- Takes the plus pole from a breaker to the terminal for the customer's cable: 250 A continuously, 436 V at most between the outer poles.
- Datum: centre of the breaker's stud face, M8, facing the rear.
- Support: an insulator with an M8 thread, its top 22 mm above the datum, 638 behind and 25 to the right.
- Terminal: upright, its front face 723 behind and 25 to the right; the cable's lug lies on its rear face. Standard 25 mm bar end with two 11 mm holes, 84.5 and 54.5 above the datum.
- Next pole: a 25 wide bar runs straight back at the same height, its middle 35 to the left. Keep at least 8 mm of air between bare bars.
- Fault: 10 kA drives the two bars apart with about 570 N per metre.
- 0 to 40 °C, no forced air; 1,000 a year.

Copper of 25 × 5 gives 2 A/mm² at 250 A. At the 11 mm holes it is 3.6, over a short length between large contact faces. The loss over some 0.83 m is about 7 W.

The bar rises from the stud, runs level over the insulator and turns up at the terminal. It must also step 25 to the right. Bending a bar on edge is awkward, so I cut the sidestep out of 5 mm plate with a laser; then only two ordinary bends remain. The step lies between 408 and 568 behind the stud, ahead of the support.

Beside the next pole the faces are 10 mm apart, which keeps the 8. In a fault the free 638 mm bend sideways, across the full 25: 29 N·m over 521 mm³, or 56 MPa, which copper bar bears.

Tin protects the joints. Between them an epoxy coat insulates the bar, in case a tool falls across two poles.

The model, in OpenSCAD:

```openscad
// Plus output bar. The middle of the stud's face is x = y = 0; z is the height above the floor, so the datum is at z = 113.

$fn = 96;

DECK = 79;
BAR_W = 25;
BAR_T = 5;
BAR_END = 12.5;  // bar end 25: holes 12.5 from the end and 30 on
BAR_NEXT = 30;
INSULATOR_H = 40;
OUTPUT_TURNS = [600, 760];
TERMINAL_PITCH = 60;
TERMINAL_Y = 915;
TERMINAL_TOP = 210;
SUPPORT_Y = 830;
SUPPORT_H = 16;
OUTPUT_Z = DECK + SUPPORT_H + INSULATOR_H;
PANEL_T = 2;
PANEL_Y = 84;
BREAKER_X = -169;
BREAKER_Z = 181;
BREAKER_D = 86;
POLE_PITCH = 35;
STUD_Z = 68;
STUD_L = 20;
BREAKER_Y = PANEL_Y + PANEL_T;
STUD_Y = BREAKER_Y + BREAKER_D + STUD_L;
POLE_X = [for (k = [-1, 0, 1]) BREAKER_X + k * POLE_PITCH];
TERMINAL_X = [for (k = [-1, 0, 1]) BREAKER_X + k * TERMINAL_PITCH];
eps = 0.01;

// Points of an arc from angle a to angle b.
function arc(centre, r, a, b) =
    let (n = $fn / 4)
    [for (i = [0 : n]) let (w = a + (b - a) * i / n) centre + r * [cos(w), sin(w)]];

// Section in y, z, extruded to the bar's width about x.
module across(x) {
    translate([x - BAR_W / 2, 0, 0])
        rotate([90, 0, 90])
            linear_extrude(BAR_W)
                children();
}

// Round hole through the bar's thickness, upward from z = 0.
module pierce(d) {
    translate([0, 0, -eps])
        cylinder(d = d, h = BAR_T + 2 * eps);
}

// A bar from a breaker's stud (x = y = 0): a foot, a level run that steps aside by shift between the turns, and a riser with two holes.
module link_bar(stud_z, run_z, turns, shift, riser_y, top, hole) {
    length = riser_y - STUD_Y;
    y0 = turns[0] - STUD_Y;
    y1 = turns[1] - STUD_Y;
    half = BAR_W / 2;
    mitre = half * tan(atan2(shift, y1 - y0) / 2);
    flat = 4 * BAR_T;
    foot_bend = [2 * BAR_T, run_z - BAR_T];
    riser_bend = [length - BAR_T, run_z + 2 * BAR_T];

    difference() {
        union() {
            // foot
            across(0)
                polygon(concat(
                    [[BAR_T, stud_z - BAR_END]],
                    arc(foot_bend, BAR_T, 180, 90),
                    [[flat, run_z], [flat, run_z + BAR_T]],
                    arc(foot_bend, 2 * BAR_T, 90, 180),
                    [[0, stud_z - BAR_END]]
                ));

            // level run
            translate([0, 0, run_z])
                linear_extrude(BAR_T)
                    polygon([
                        [half, flat - eps],
                        [half, y0 - mitre],
                        [shift + half, y1 - mitre],
                        [shift + half, length - flat + eps],
                        [shift - half, length - flat + eps],
                        [shift - half, y1 + mitre],
                        [-half, y0 + mitre],
                        [-half, flat - eps]
                    ]);

            // riser
            across(shift)
                polygon(concat(
                    [[length - flat, run_z]],
                    arc(riser_bend, 2 * BAR_T, 270, 360),
                    [[length + BAR_T, top], [length, top]],
                    arc(riser_bend, BAR_T, 360, 270),
                    [[length - flat, run_z + BAR_T]]
                ));
        }

        translate([0, 0, stud_z])
            rotate([-90, 0, 0])
                pierce(9);

        for (z = [top - BAR_END, top - BAR_END - BAR_NEXT])
            translate([shift, length, z])
                rotate([-90, 0, 0])
                    pierce(hole);

        // an output bar rests on an insulator
        translate([shift, SUPPORT_Y - STUD_Y, run_z])
            pierce(9);
    }
}

pole = 2;

link_bar(BREAKER_Z - STUD_Z, OUTPUT_Z, OUTPUT_TURNS, TERMINAL_X[pole] - POLE_X[pole], TERMINAL_Y, TERMINAL_TOP, 11);  // bar end 25
```
